Background: a heat press carries its controls in a box beside the column, about 230 mm above the bench. The user stands in front and looks down at it. This part is the box's front, top and sides; a steel sheet closes floor and back.

- **Circuit board:** 100 x 97 mm, screws at (±45, ±44) from its centre. From the same centre: two displays 37.6 x 19 mm, 8 mm high, at (-14.5, 16.5) and (-14.5, -14); three 3 mm lamps at 17 mm pitch about (-14.5, -32); four keys 20 x 12.5 mm at x = 33, 19.5 mm apart, the lowest at -28.5.
- **Steel sheet:** held through both sides by 3.5 mm screws, at (19, 8), (58, 8), (89.5, 24) and (89.5, 97) mm back and up from the lower front edge. The heater's relay is screwed to the inside of its back, with a heat sink outside.
- **Panel parts:** M16 heater socket in front; on the right a rocker switch (28.2 x 22.2 mm cut-out) and an M11 breaker.
- Mains voltage inside; lint outside.
- 20,000 a year.

The board sets the size. Its 100 mm width plus 2 mm of air and a 3 mm wall each side makes 110 mm. To face a user who looks down, the panel leans back 35°. It starts 42 mm up and ends at the 127 mm top, a slope of 104 mm that takes the 97 mm board. The upright strip below holds the heater socket.

I mould it in flame-retardant ABS, because mains parts sit inside. The mould opens square to the sloped panel, so display, lamp and key openings and the four board bosses form without slides. Inside, the side walls have 0.6° of draft in that direction, which thins them from 3 mm at the panel to 2 mm at the back. Outside they have none, and would drag over some 90 mm. Holes in the sides need slides anyway, so these slides must form the whole flat outside of each wall. The socket's hole in the lower front is drilled afterwards.

The bosses hold the board 8 mm behind the panel's face, which brings the displays flush. Panel and top are 2.5 mm thick. Floor and back stay open for wiring. There are no vents, as the relay's heat leaves through its sink. That keeps most lint out, but gaps of up to 1.5 mm remain round the steel sheet.

CAD program (FreeCAD, mm):

```python
"""Controller housing. Its z is square to the sloped face, the way it leaves the mould.

The finished part's origin is the middle of the sloped face's lower edge, 42 mm above the lower front edge
and 53 mm down the slope from the board's centre. Holes in the sides and the lower front are placed from the lower front edge.
"""

import FreeCAD as App
import Part
from FreeCAD import Vector
from math import radians, sin, tan

BOX_W = 110
BOX_D = 99
BOX_H = 127
KNEE = 42
SLOPE = 35
BOX_WALL, SIDE_WALL, SIDE_DRAFT, BOX_R, BOX_BLEND, BOX_EDGE = 2.5, 3, 0.6, 18, 12, 5
DISPLAYS, DISPLAY_W, DISPLAY_H = [(-14.5, 69.5), (-14.5, 39)], 37.6, 19
LAMPS = [(-14.5 + k * 17, 21) for k in (-1, 0, 1)]
KEYS, KEY_W, KEY_H = [(33, 24.5 + k * 19.5) for k in range(4)], 20, 12.5
BOARD_AT = (0, 53)
BOARD_DEPTH = 8
BOARD_SCREWS = [(s * 45, BOARD_AT[1] + t * 44) for t in (-1, 1) for s in (-1, 1)]
OUTLET_AT, OUTLET_HOLE, ROCKER_AT, ROCKER_HOLE, BREAKER_AT = (-29, 20), 16.5, (61, 30), (28.2, 22.2), (83, 61)
FLOOR_SCREWS, BACK_SCREWS = [(19, 8), (58, 8)], [(89.5, 24), (89.5, 97)]
PANEL = App.Placement(Vector(0, 0, KNEE), App.Rotation(Vector(1, 0, 0), 90 - SLOPE))


def on_panel(shapes):
    """Shapes drawn flat, z up, set onto the sloped face."""
    compound = Part.makeCompound(shapes)
    compound.Placement = PANEL
    return compound


def rounded(*corners):
    """A closed outline through (y, z) or (y, z, radius) corners."""
    points = [Vector(0, c[0], c[1]) for c in corners]
    bends = []
    for i, corner in enumerate(corners):
        at = points[i]
        r = corner[2] if len(corner) == 3 else 0
        before = (points[i - 1] - at).normalize()
        after = (points[(i + 1) % len(points)] - at).normalize()
        half = before.getAngle(after) / 2
        reach = r / tan(half)
        middle = at + (before + after).normalize() * (r / sin(half) - r) if r else at
        bends.append((r, at + before * reach, middle, at + after * reach))
    edges = []
    for i, (r, start, middle, end) in enumerate(bends):
        edges.append(Part.LineSegment(bends[i - 1][3], start).toShape())
        if r:
            edges.append(Part.Arc(start, middle, end).toShape())
    return Part.Face(Part.Wire(edges))


def across(outline, width):
    """A side view extruded to the given width, centred on x = 0."""
    return outline.translated(Vector(-width / 2, 0, 0)).extrude(Vector(width, 0, 0))


def box_outline(inset=0, extra=0):
    """The side view: sloped face, flat top, round back corners."""
    knee, top = KNEE - inset * tan(radians(SLOPE / 2)), BOX_H - inset
    crest = inset + (top - knee) * tan(radians(SLOPE))
    back, r = BOX_D - inset + extra, BOX_R - inset
    return rounded((inset, -extra), (back, -extra, r), (back, top, r), (crest, top, BOX_BLEND - inset), (inset, knee, BOX_BLEND - inset))


def housing_room():
    opening = across(
        rounded((BOX_WALL, -9), (BOX_D + 9, -9), (BOX_D + 9, BOX_H - 1), (BOX_D - 10, BOX_H - 1), (BOX_D - 10, 30), (BOX_WALL, 30)),
        BOX_W,
    )
    depth = 150
    spread = 2 * depth * tan(radians(SIDE_DRAFT))
    width = BOX_W - 2 * SIDE_WALL
    sections = []
    for w, h, z in ((width, 400, 0), (width + spread, 400 + spread, -depth)):
        x, y = w / 2, h / 2
        sections.append(
            Part.makePolygon([Vector(-x, -y, z), Vector(x, -y, z), Vector(x, y, z), Vector(-x, y, z), Vector(-x, -y, z)])
        )
    drafted = on_panel([Part.makeLoft(sections, True, True)])
    room = across(box_outline(BOX_WALL), BOX_W).fuse(opening).removeSplitter().common(drafted)

    # board bosses
    screws = [Vector(x, y, -BOARD_DEPTH) for x, y in BOARD_SCREWS]
    bosses = on_panel([Part.makeCone(2.6, 2.8, BOARD_DEPTH - 2, p) for p in screws])
    pilots = on_panel([Part.makeCylinder(0.85, BOARD_DEPTH - 2, p) for p in screws])
    return room.cut(bosses).fuse(pilots).removeSplitter()


def side_holes(side):
    """Screw holes in both side walls; rocker and breaker in the right one."""
    start, depth = side * (BOX_W / 2 + 1), SIDE_WALL + 1.5
    inward = Vector(-side, 0, 0)
    holes = [Part.makeCylinder(1.9, depth, Vector(start, y, z), inward) for y, z in [*FLOOR_SCREWS, *BACK_SCREWS]]
    if side > 0:
        (y, z), (w, h) = ROCKER_AT, ROCKER_HOLE
        holes.append(Part.makeBox(depth, w, h, Vector(start - depth, y - w / 2, z - h / 2)))
        holes.append(Part.makeCylinder(5.6, depth, Vector(start, *BREAKER_AT), inward))
    return Part.makeCompound(holes)


def housing_upright():
    trim = across(rounded((-1, 0), (BOX_D, 0, BOX_R), (BOX_D, BOX_H, BOX_R), (-1, BOX_H)), 2 * BOX_W)
    box = across(box_outline(extra=30), BOX_W)
    rims = [
        e for e in box.Edges
        if abs(e.CenterOfMass.x) > 1 and e.CenterOfMass.z > 0 and e.CenterOfMass.y < BOX_D
    ]
    outlet = Part.makeCylinder(OUTLET_HOLE / 2, BOX_WALL, Vector(OUTLET_AT[0], 0, OUTLET_AT[1]), Vector(0, 1, 0))
    return (
        box.makeFillet(BOX_EDGE, rims)
        .common(trim)
        .cut(housing_room())
        .cut(side_holes(1))
        .cut(side_holes(-1))
        .cut(outlet)
        .cut(on_panel(window_openings()))
        .cut(on_panel(key_openings()))
        .removeSplitter()
    )


def window_openings():
    openings = []
    w, h = DISPLAY_W + 0.8, DISPLAY_H + 0.8
    for x, y in DISPLAYS:
        window = Part.makeBox(w, h, BOX_WALL, Vector(x - w / 2, y - h / 2, -BOX_WALL))
        corners = [e for e in window.Edges if abs(e.tangentAt(e.FirstParameter).z) > 0.9]
        openings.append(window.makeFillet(0.6, corners))
    for x, y in LAMPS:
        openings.append(Part.makeCylinder(1.7, BOX_WALL, Vector(x, y, -BOX_WALL)))
    return openings


def key_openings():
    openings = []
    r = (KEY_H + 0.6) / 2
    a = (KEY_W + 0.6) / 2 - r
    for x, y in KEYS:
        slot = Part.Wire([
            Part.LineSegment(Vector(x - a, y - r, 0), Vector(x + a, y - r, 0)).toShape(),
            Part.Arc(Vector(x + a, y - r, 0), Vector(x + a + r, y, 0), Vector(x + a, y + r, 0)).toShape(),
            Part.LineSegment(Vector(x + a, y + r, 0), Vector(x - a, y + r, 0)).toShape(),
            Part.Arc(Vector(x - a, y + r, 0), Vector(x - a - r, y, 0), Vector(x - a, y - r, 0)).toShape(),
        ])
        openings.append(Part.Face(slot).extrude(Vector(0, 0, -BOX_WALL)))
    return openings


result = housing_upright()
result.Placement = PANEL.inverse()
Part.show(result)
```
